The castors of a greenhouse cart sit on a cross bar below a short upright post, which hangs from a rail of the frame. One part at each end of the post keeps bar or rail square to it.

- Bar, rail and post are 30 x 30 mm profile, their front faces flush. An 8 mm slot runs down the middle of each face and takes M6 slot nuts.
- Datum: where the slots' centre lines cross. The post starts 15 mm from there.
- The post is 80 mm long and carries this part at both ends, so each may reach 55 mm from its datum.
- A separate M8 screw in the post's core carries the weight and the hard jolts. This part takes the steady rocking: 35 N more on one castor, 175 mm out, or 6 N m.
- Humid air, wet floors.
- 20 a year.

The part only has to bridge two flush faces, so it is a flat tee, laser-cut from 2 mm stainless 304, which needs no coating in wet air. It has no hand: the same plate serves above and below.

Two 6.6 mm holes lie 86 mm apart on the bar, and a third lies 30 mm up the post, 15 mm from its end. If the bar rocks about the post's edge, 15 mm off the middle, the upper screw pulls 6 / 0.015 = 400 N. Each arm then takes 200 N at 30 mm from the stem. In a section 26 x 2 mm that gives 6,000 / 225 = 27 MPa, far below yield.

The stem ends 43 mm from the datum, so two plates on one post stay 24 mm apart. Corners are rounded to 4 mm and tumbled, as the plate sits at shin height.

The model, in build123d:

```python
"""Wide tee plate."""

from build123d import *

CLEAR = {2.5: 2.9, 3: 3.4, 4: 4.5, 5: 5.5, 6: 6.6, 8: 9}
BAR = 30
SHEET, PLATE_EDGE = 2, 13
WIDE_TEE_HOLES = [(-43, 0), (43, 0), (0, BAR)]
CUT = Mode.SUBTRACT
Z = Vector(0, 0, 1)


def flat_sketch(outline, radius, holes=(), d=CLEAR[6]):
    """A polygon with round corners and round holes."""
    with BuildSketch() as sketch:
        with BuildLine():
            Polyline(*outline, close=True)
        make_face()
        fillet(sketch.vertices(), radius)
        if holes:
            with Locations(*holes):
                Circle(d / 2, mode=CUT)
    return sketch.sketch


def tee_sketch(holes):
    e, arm, stem = PLATE_EDGE, holes[1][0] + PLATE_EDGE, holes[-1][1] + PLATE_EDGE
    return flat_sketch([(-arm, -e), (arm, -e), (arm, e), (e, e), (e, stem), (-e, stem), (-e, e), (-arm, e)], 4, holes)


with BuildPart() as plate:
    extrude(tee_sketch(WIDE_TEE_HOLES), amount=SHEET, dir=Z)

result = plate.part
```
